Air trapped in a pallet damper bleeds out past a hand-set needle, which decides how softly the pallet stops. Depths are from the housing's top face, where the fitter's hexagon key enters.

- Thread: M8 × 0.75, from 2.2 to 14 mm deep.
- Sealing bore: 6 mm, full size from 16.4 to 27.5 mm. Air enters its side between 21.2 and 26.8 mm.
- Orifice: 2.5 mm, its rim at 28 mm. The needle must shut on this rim without jamming.
- A circlip, underside at 1.6 mm, stops the needle three turns from shut.
- O-ring: 3.5 × 1.5 mm. It must seal at every setting and keep the needle from creeping.
- Opening: about 0.45 mm² at one and a half turns, never above 0.8 mm².
- Pressure: 16 bar.
- Yearly need: 600.

Openings below 1 mm² need taper, seat and thread on one axis. The needle is turned from C360 brass in one chucking, then its 2.5 mm hexagon socket is broached.

It is 27 mm long. Shut, its head lies 3.85 mm deep, which leaves three turns of 0.75 mm to the circlip. A 90° cone closes on the orifice's rim; so blunt a cone doesn't wedge.

Beyond it a taper of 2° a side starts at 2.46 mm. It opens 0.45 mm² at one and a half turns and 0.74 mm² at three, where 0.6 mm of it is still in the orifice.

The O-ring's groove runs from 15 to 17 mm below the head. Over the whole travel it stays between 16.6 and 20.9 mm deep, inside the sealing bore and above the air's entry. The groove squeezes the cord by about a sixth, which also holds the setting.

The part in build123d (millimetres):

```python
"""Throttle needle: z = 0 is its head, and z runs toward its tip. Shut, the head lies NEEDLE_SHUT_Z below the housing's top face."""

import math
from build123d import *

EDGE = 0.5  # broken edges and lead-ins
DRILL_POINT = 140  # point angle of blind holes
NEEDLE_D, NEEDLE_PITCH = 8, 0.75  # M8 x 0.75
SEAT_Z, SEAT_D = 28, 2.5  # the orifice, reamed H7; its rim is the needle's only seat
CLIP_Z = 0.8
CLIP_T = 0.8
NEEDLE_TURNS = 3
NEEDLE_L, NEEDLE_THREAD = 27, 9
NEEDLE_STEM_D, NEEDLE_STEM_END = 5.9, 18.5
NEEDLE_NECK_D = 3.5  # ends in a 90 degree cone, which shuts on the seat without wedging
TAPER_D, NEEDLE_TAPER = 2.46, 2  # at its root, clear of the orifice, and its angle a side: wide open, it still keeps the opening below 0.8 mm2
NEEDLE_KEY, NEEDLE_SOCKET = 2.5, 3
ORING_ID = 3.5
ORING_AT = 15
ORING_GROOVE = 2
CHIP_ROOM = 1  # drilled below a broached socket
NEEDLE_SHUT_Z = CLIP_Z + CLIP_T + NEEDLE_TURNS * NEEDLE_PITCH
NEEDLE_SEAT = SEAT_Z - NEEDLE_SHUT_Z  # where the cone has the orifice's diameter
CONE_START, CONE_END = NEEDLE_SEAT - (NEEDLE_NECK_D - SEAT_D) / 2, NEEDLE_SEAT + (SEAT_D - TAPER_D) / 2


def point_length(d):
    return d / 2 / math.tan(math.radians(DRILL_POINT / 2))


def turned(profile):
    """A solid of revolution about z, through (diameter, z) corners."""
    with BuildPart(mode=Mode.PRIVATE) as part:
        with BuildSketch(Plane.XZ) as section:
            Polygon(*[(d / 2, z) for d, z in profile], align=None)
        revolve(section.sketch, Axis.Z)
    return part.part


def stepped_hole(steps, pointed=False):
    """What a hole takes out below z = 0, through (diameter, depth) corners; it ends flat or in the drill's point."""
    d, depth = steps[-1]
    return turned([(0, 0), *[(d, -depth) for d, depth in steps], (0, -depth - pointed * point_length(d))])


def hexagon_socket(key, depth):
    """A broached socket below z = 0, with the drilled hole that it starts from."""
    with BuildPart(mode=Mode.PRIVATE) as socket:
        with BuildSketch() as hexagon:
            RegularPolygon(key / 2, 6, major_radius=False)
        extrude(hexagon.sketch, -depth)
        add(stepped_hole([(key, 0), (key, depth + CHIP_ROOM)], pointed=True))
    return socket.part


def needle_taper_d(z):
    """The metering taper's diameter at z."""
    return TAPER_D - 2 * (z - CONE_END) * math.tan(math.radians(NEEDLE_TAPER))


with BuildPart() as needle:
    add(turned([(0, 0), (NEEDLE_D - 2 * EDGE, 0), (NEEDLE_D, EDGE), (NEEDLE_D, NEEDLE_THREAD - EDGE), (NEEDLE_D - 2 * EDGE, NEEDLE_THREAD), (NEEDLE_STEM_D, NEEDLE_THREAD),
                (NEEDLE_STEM_D, ORING_AT), (ORING_ID, ORING_AT), (ORING_ID, ORING_AT + ORING_GROOVE), (NEEDLE_STEM_D, ORING_AT + ORING_GROOVE),
                (NEEDLE_STEM_D, NEEDLE_STEM_END - EDGE), (NEEDLE_STEM_D - 2 * EDGE, NEEDLE_STEM_END),
                (NEEDLE_NECK_D, NEEDLE_STEM_END), (NEEDLE_NECK_D, CONE_START), (TAPER_D, CONE_END), (needle_taper_d(NEEDLE_L), NEEDLE_L), (0, NEEDLE_L)]))
    add(hexagon_socket(NEEDLE_KEY, NEEDLE_SOCKET), rotation=(180, 0, 0), mode=Mode.SUBTRACT)

result = needle.part
```
